A servo motor drives one wrist axis of a robot through a pair of spur gears. Please design the motor's gear.

All distances run forward from the motor's mounting face. The shaft is 22 mm in diameter and ends at 40 mm. It has a shoulder at 6 mm, a 6 × 6 key from 12 to 38 mm and an M8 thread in its end. The mating wheel has 72 teeth, module 2.5, 20° pressure angle, and its teeth lie between 40 and 58 mm. The axes are 140 mm apart.

The motor goes in with the gear already on it, through a 110 mm bore. Nothing may be hammered or pressed onto the shaft, because the encoder and bearings would suffer.

Torque is 12 N m steady and 29 N m peak, at up to 3,000 rpm, in grease. 60 a year.

The centre distance fixes the teeth: 2 × 140 / 2.5 − 72 = 40. The tip diameter is 105 mm, which passes the 110 mm bore. The face is 20 mm, 1 mm wider than the wheel on each side.

The wheel's teeth lie beyond the shaft's end, so a 42 mm hub reaches back to the shoulder, 53 mm in all. The bore is 22.02 mm and the keyway 6.07 mm wide, so the gear slides on by hand. From the front, a 30 mm counterbore 18 mm deep leaves room for a clamping cap and an M8 screw. Its floor stands 1 mm past the shaft's end, so the cap clamps the gear against the shoulder and not the shaft.

Tooth force is only 29 / 0.05 = 580 N at peak; wear over long running matters more. The gear is turned and hobbed in 16MnCr5, broached and case-hardened. Only the bore is ground, because it sets how true the gear runs.

The part in FreeCAD (millimetres):

```python
"""J5 pinion: z = 0 is its front end, 59 mm ahead of the motor's mounting face, and z runs back toward the motor."""

import math
import FreeCAD as App
import Part
from FreeCAD import Vector

LEAD_IN = 0.5
G6, D10 = 0.02, 0.07  # on the bore and the keyway of a hub that slides onto a motor's shaft
KEY_WIDTH, KEY_ROOF = 6, 2.8  # a parallel key, and its depth in the hub


def polar(radius, angle):
    return Vector(radius * math.cos(math.radians(angle)), radius * math.sin(math.radians(angle)), 0)


def turned(*profile):
    """A solid of revolution about Z through (radius, z), z rising."""
    pieces = []
    for (r0, z0), (r1, z1) in zip(profile, profile[1:]):
        if z1 == z0:
            continue
        if r0 == r1:
            pieces.append(Part.makeCylinder(r0, z1 - z0, Vector(0, 0, z0)))
        else:
            pieces.append(Part.makeCone(r0, r1, z1 - z0, Vector(0, 0, z0)))
    return pieces[0].multiFuse(pieces[1:]).removeSplitter()


def steps(*rows):
    """A turned contour of (diameter, from, to) rows, with a lead-in at both ends."""
    points = [(d / 2, z) for d, start, end in rows for z in (start, end)]
    (r0, z0), (r1, z1) = points[0], points[-1]
    return [(r0 + LEAD_IN, z0), (r0, z0 + LEAD_IN), *points[1:-1], (r1, z1 - LEAD_IN), (r1 + LEAD_IN, z1)]


def sliding(width):
    """The keyway of a hub that goes over the key in a bought unit's shaft: DIN 6885, D10."""
    return width + D10


SHAFT, REACH = 22, 40  # the motor's shaft
SHAFT_SHOULDER = 6  # ahead of a motor's flange
MODULE, TEETH, WIDTH = 2.5, 40, 20
BACKLASH = 0.12


def flank(module, teeth):
    """(radius, half angle of the tooth gap) at root, start of the involute, middle and tip; 20 degrees."""
    pitch = module * teeth / 2
    base, root = pitch * math.cos(math.radians(20)), pitch - 1.25 * module

    def half_gap(r):
        roll, at_pitch = math.acos(min(base / r, 1)), math.radians(20)
        return math.degrees(math.pi / 2 / teeth + BACKLASH / 2 / pitch + math.tan(roll) - roll - math.tan(at_pitch) + at_pitch)

    start, end = max(base, root + 0.2 * module), pitch + module
    return [(r, half_gap(r)) for r in (root, start, (start + end) / 2 - 0.15 * module, end)]


def toothed(module, teeth):
    """The outline of a spur gear, with a tooth on +x."""
    edges, step = [], 360 / teeth
    points = flank(module, teeth)
    r, a = points[-1]
    for k in range(teeth):
        down, up = ([polar(radius, (k + 0.5) * step + side * angle) for radius, angle in points] for side in (-1, 1))
        edges += [
            Part.Arc(down[3], down[2], down[1]).toShape(),
            Part.LineSegment(down[1], down[0]).toShape(),
            Part.LineSegment(down[0], up[0]).toShape(),
            Part.LineSegment(up[0], up[1]).toShape(),
            Part.Arc(up[1], up[2], up[3]).toShape(),
            Part.LineSegment(up[3], polar(r, (k + 1.5) * step - a)).toShape(),
        ]
    return Part.Face(Part.Wire(edges))


MOTOR_X = -178
J5_WHEEL_X = -218
PINION_HEEL = MOTOR_X - SHAFT_SHOULDER
HUB = 42
length = PINION_HEEL - J5_WHEEL_X + 19
cap_seat = length + SHAFT_SHOULDER - REACH - 1
bore = SHAFT + G6

gear = toothed(MODULE, TEETH).extrude(Vector(0, 0, WIDTH))
hub = turned((HUB / 2, WIDTH), (HUB / 2, length - LEAD_IN), (HUB / 2 - LEAD_IN, length))
part = gear.fuse(hub).removeSplitter()
part = part.cut(turned(*steps((SHAFT + 8, 0, cap_seat), (bore, cap_seat, length))))

key_width = sliding(KEY_WIDTH)
keyway = Part.makeBox(bore / 2 + KEY_ROOF, key_width, length, Vector(0, -key_width / 2, 0))
result = part.cut(keyway).removeSplitter()
Part.show(result)
```
